Between a suction fan and the plastic seat under it, a floor robot needs a seal against 8,000 Pa. The two flat faces are parallel and 2 mm apart, a distance set by the fan's three screw bosses. Seen from the fan's axis, both have a 30 mm air hole in the middle, the fan's face is flat out to 58 mm diameter, and the bosses begin at a radius of 36 mm. The seal must stay in place on the seat while the fan is lowered on to it, and add little load to the bosses. Yearly need: 300,000.

The bosses fix the gap, so the seal has to fill it without holding the fan up. A ring of soft self-adhesive foam, 3 mm thick, is squeezed by a third to 2 mm. That takes up the mouldings' tolerances with little force.

The inner diameter is 31 mm, which keeps the foam's edge out of the 30 mm air stream. The outer diameter is 50 mm, so the whole ring lies on the fan's flat face and well inside the bosses. It is 9.5 mm wide. The suction pulls it inward with only 0.008 × 2 = 0.016 N per millimetre of its length, which the glued face holds easily.

The adhesive side goes on the seat before the fan comes down. The ring is cut from sheet on a steel-rule die.

The model, in FreeCAD:

```python
"""Fan gasket."""

import FreeCAD as App
import Part
from FreeCAD import Vector


def ring(outer, inner, height):
    return Part.makeCylinder(outer / 2, height).cut(Part.makeCylinder(inner / 2, height))


thickness = 3

result = ring(50, 31, thickness)
Part.show(result)
```
